Design a broad soft tyre for a toy rover. Two run on the floor, and a third serves as a rocket nozzle, so its outer end should be open.

From the rim's middle plane, outward positive:

- Rim: 44 mm across and 8 mm wide, with a bead 0.35 mm high and 0.9 mm wide in its middle.
- A loose decorative sheet lies at −8.7 mm and reaches past the tread.
- The wheel hangs on magnets that let go at 72 N mm, measured from −13.5 mm.
- Load: 2.3 N on each floor wheel.
- Tyre at least 20 mm wide overall, and between 55 and 60 mm across.
- The tyre goes on without glue and stays on in play.

It is for indoor floors and children's hands. Quantity: 150,000 a year.

Width is what the magnets limit. The tyre runs from −5 to +19 mm, 24 mm in all, so its tread centres at +7 mm. The lever is 13.5 + 7 = 20.5 mm, and 2.3 N gives 47 N mm of the 72 available. The inner edge clears the loose sheet by 3.7 mm.

It is injection moulded in TPE, soft enough to be stripped off the core at its bead groove and stretched on by hand. The bore is 43 mm on a 44 mm rim, a stretch of 2.3 %, and the groove takes the rim's bead to keep it in place.

Beyond the rim the bore opens to 46 mm, which makes the nozzle. At the crown the wall is still 6 mm under the crests and 4.9 mm between them, enough to carry the overhang.

The tread is 58 mm across, with 24 saw-tooth ribs 1.1 mm high. It falls by 0.8 mm towards each edge, and the shoulders are rounded.

The model, in CadQuery:

```python
"""Wide tyre, with the rim in its inner end. The rim's middle plane is z = 0, and +z points outward."""

import math
import cadquery as cq

RIM_D = 44.0
RIM_W = 8.0
BEAD_H, BEAD_W = 0.35, 0.9
TYRE_STRETCH, TYRE_MOUTH = 1.0, RIM_D - 0.2  # the bore is drawn unstretched
DRUM_D, DRUM_BORE, DRUM_W, DRUM_INNER, DRUM_SHOULDER, DRUM_CROWN = 58.0, 46.0, 24.0, 5.0, 3.5, 0.8
RIBS, RIB_H, RIB_CREST = 24, 1.1, 0.2  # saw teeth, whose crest is that share of their pitch


def toward(angle, length=1.0, z=0.0):
    return cq.Vector(length * math.cos(math.radians(angle)), length * math.sin(math.radians(angle)), z)


def tyre_seat():
    """The bore's outline over the rim, as (radius, z) from +z to -z."""
    seat = (RIM_D - TYRE_STRETCH) / 2
    half = [(seat + 0.06, RIM_W / 2 - 0.5), (seat, BEAD_W / 2), (seat + BEAD_H, BEAD_W / 2 - BEAD_H)]
    return half + [(radius, -z) for radius, z in reversed(half)]


mouth, inner = TYRE_MOUTH / 2, -DRUM_INNER
outer, middle = inner + DRUM_W, inner + DRUM_W / 2
pitch = 360 / RIBS

outlines = []
for across in (-1, -0.5, 0, 0.5, 1):
    z = middle + across * DRUM_W / 2
    crest = DRUM_D / 2 - DRUM_CROWN * abs(across) ** 3
    points = [
        toward(pitch * (k + f), crest - drop, z)
        for k in range(RIBS)
        for f, drop in ((0, 0), (RIB_CREST, 0), (2 * RIB_CREST, RIB_H))
    ]
    outlines.append(cq.Wire.makePolygon(points, close=True))
ribs = cq.Workplane(obj=cq.Solid.makeLoft(outlines, True))

section = (
    cq.Sketch()
    .polygon([
        (mouth, inner), (DRUM_D / 2 + 0.2, inner), (DRUM_D / 2 + 0.2, outer), (DRUM_BORE / 2 + 0.3, outer),
        (DRUM_BORE / 2, RIM_W / 2 + 1.5), (mouth, RIM_W / 2), *tyre_seat(), (mouth, inner),
    ])
    .vertices(">X")
    .fillet(DRUM_SHOULDER)
    .reset()
    .vertices(cq.selectors.NearestToPointSelector((DRUM_BORE / 2 + 0.3, outer, 0)))
    .fillet(1.2)
    .reset()
)
tyre = (
    cq.Workplane("XZ")
    .placeSketch(section)
    .revolve(360, (0, 0, 0), (0, 1, 0))
    .intersect(ribs)
)

result = tyre
```
